A flow cytometer draws its sample up through this part and also meters it by the pressure lost on the way: a sensor of ±100 mbar must read rates of 20 to 80 microlitres a minute. The upper end stands in the 3 mm mouth of a nozzle, where sheath liquid flows past and closes round the sample; 121.1 mm below that mouth lies the inner floor of a round-bottomed tube, 5.1 mm in inner radius, which the user may push up by another 1.2 mm. On the way it passes a 1.65 mm hole, a 1.5 x 1 O-ring in a 3.2 mm gland and a glued bush of 1.65 mm bore. Samples can be as small as 300 microlitres, half of it usable, with particles up to 50 micrometres; dilute bleach follows daily, and 400 are made a year.

Bore and length make the meter. With 0.2 mm over 118.5 mm, each microlitre a minute loses 128 × 0.001 × 0.1185 × 1.67×10⁻¹¹ / (π × 0.0002⁴) = 50 Pa, or 0.5 mbar. The range asked reads 10 to 40 mbar. A bore of 0.15 would lose 3.2 times as much, about 127 mbar at the top rate, beyond the sensor. Particles have four times their own width.

The lower end stays 2.6 mm above the tube's floor, and 1.4 if the tube is pushed up. That leaves π × 2.6² × (5.1 − 2.6 / 3) = 90 microlitres behind, less than the 150 allowed.

The outside is 1.6 mm, to fit the bush and squeeze the O-ring by a fifth. The upper end is ground over 3 mm to a tip 0.6 across, so the sheath closes in gradually on the sample. Stainless 316 tube is drawn with this fine bore; it only has to be cut and ground.

CAD program (FreeCAD, mm):

```python
"""Probe needle."""

import FreeCAD as App
import Part
from FreeCAD import Vector

T = 2  # thickness of the instrument's sheet metal
BAY_Z = 186
DECK = BAY_Z + 2 * T
PLATE_T = 10
BENCH = DECK + PLATE_T
NEEDLE, NEEDLE_BORE, NEEDLE_TOP, NEEDLE_POINT = 1.6, 0.2, 14, (0.3, 3)  # 5 to 50 mbar at 10 to 100 microlitres a minute
STAGE_Z = 92

low = STAGE_Z + 3.5 - BENCH - NEEDLE_TOP

shank = Part.makeCylinder(NEEDLE / 2, -NEEDLE_POINT[1] - low, Vector(0, 0, low))
tip = Part.makeCone(NEEDLE / 2, NEEDLE_POINT[0], NEEDLE_POINT[1], Vector(0, 0, -NEEDLE_POINT[1]))
bore = Part.makeCylinder(NEEDLE_BORE / 2, -low, Vector(0, 0, low))

result = shank.fuse(tip).cut(bore).removeSplitter()
Part.show(result)
```
